- Top board on the left slope of a small nativity stable's roof. It must also carry one edge of the board that covers the ridge.
- Datum: the ridge line of the frame. The left slope falls 22°, the right 14.5°.
- Frame: two members, each 12 thick, 71 apart. The board runs across them, 52 past the front one and 8 past the rear one.
- Board below: its upper edge is 67.5 down the left slope. Its top face is 5.2 above the slope there and rises from it at 5° going down. It needs a lap of about 9.
- Ridge board: its flat underside is parallel to the right slope, 5.2 above it, and ends about 1.5 past the ridge, measured along the right slope.
- All these joints are glued; the seat for the ridge board should be at least 6 wide.
- A 100 N lean may come down through the ridge board.
- Indoors; 300 a year.

This board has three faces to meet, each at its own angle. I cut it from 6 mm plywood, 84 mm wide and 155 long.

Its lower edge rests on the board below, so it tilts 5° against the slope. A 5° bevel, 15 mm wide, brings the underside of its upper edge back flat to the frame. Of that width, 8 mm sits on the left slope and 7 mm runs on past the ridge as a nose.

The nose gives the ridge board its seat. Its top is cut to the ridge board's underside, 31.5° from the board's own upper face, and the two touch over 6.5 mm. Along 155 mm that is about 1,000 mm² of flat glue face. The tip is left only about 1.2 mm thick, so it needs care until it is glued.

The lower edge is rounded 1 mm. The router cuts both bevels, turning the board over between them.

CAD program (OpenSCAD, mm):

```openscad
// Seat plank. The top plank on the left; its nose is bevelled to the underside of the ridge plank.

$fn = 96;

LEFT = 0;
RIGHT = 1;
SLOPE = [22, 14.5];  // left, right
PLANK_W = 78;
PLANK_T = 6;
PLANK_EDGE_R = 1;
PLANK_LAP = 9;
PLANK_L = 155;  // ends just behind the base, so that a lean on the roof cannot tip the stable
FIRST_PLANK = [8, 76];  // left, right; from the ridge down the slope to where the bevel starts
RIDGE_NOSE = 7;  // the top left plank reaches so far past the ridge to seat the ridge plank
PLANK_PITCH = PLANK_W - PLANK_LAP;
PLANK_TILT = asin(PLANK_T / PLANK_PITCH);

// The bevel starts at x = 0 on the underside, and the rounded edge lies toward +x.
module make_plank(bevel_w) {
    rotate([90, 0, 0])
        linear_extrude(PLANK_L, center = true)
            hull() {
                polygon([
                    [0, 0],
                    [-bevel_w, PLANK_T],
                    [-bevel_w, bevel_w * tan(PLANK_TILT)],  // bevel
                ]);
                for (z = [PLANK_EDGE_R, PLANK_T - PLANK_EDGE_R])
                    translate([PLANK_PITCH - PLANK_EDGE_R, z])
                        circle(PLANK_EDGE_R);
            }
}

// The top plank of a slope, seen from the ridge; it stands on its bevel.
module top_place(side) {
    rotate([0, 0, 180 * (1 - side)])
        rotate([0, SLOPE[side], 0])
            translate([FIRST_PLANK[side], 0, 0])
                rotate([0, -PLANK_TILT, 0])
                    children();
}

// The inverse of top_place: from the ridge into the frame of the top plank.
module from_top_place(side) {
    rotate([0, PLANK_TILT, 0])
        translate([-FIRST_PLANK[side], 0, 0])
            rotate([0, -SLOPE[side], 0])
                rotate([0, 0, -180 * (1 - side)])
                    children();
}

// The underside of the ridge plank, which lies on the top right plank.
module ridge_place() {
    top_place(RIGHT)
        translate([-PLANK_LAP, 0, PLANK_T])
            rotate([0, PLANK_TILT, 0])
                children();
}

module above_seat() {
    from_top_place(LEFT)
        ridge_place()
            translate([-PLANK_L, -PLANK_L, 0])
                cube([2 * PLANK_L, 2 * PLANK_L, PLANK_W]);
}

difference() {
    make_plank(FIRST_PLANK[LEFT] + RIDGE_NOSE);
    above_seat();
}
```
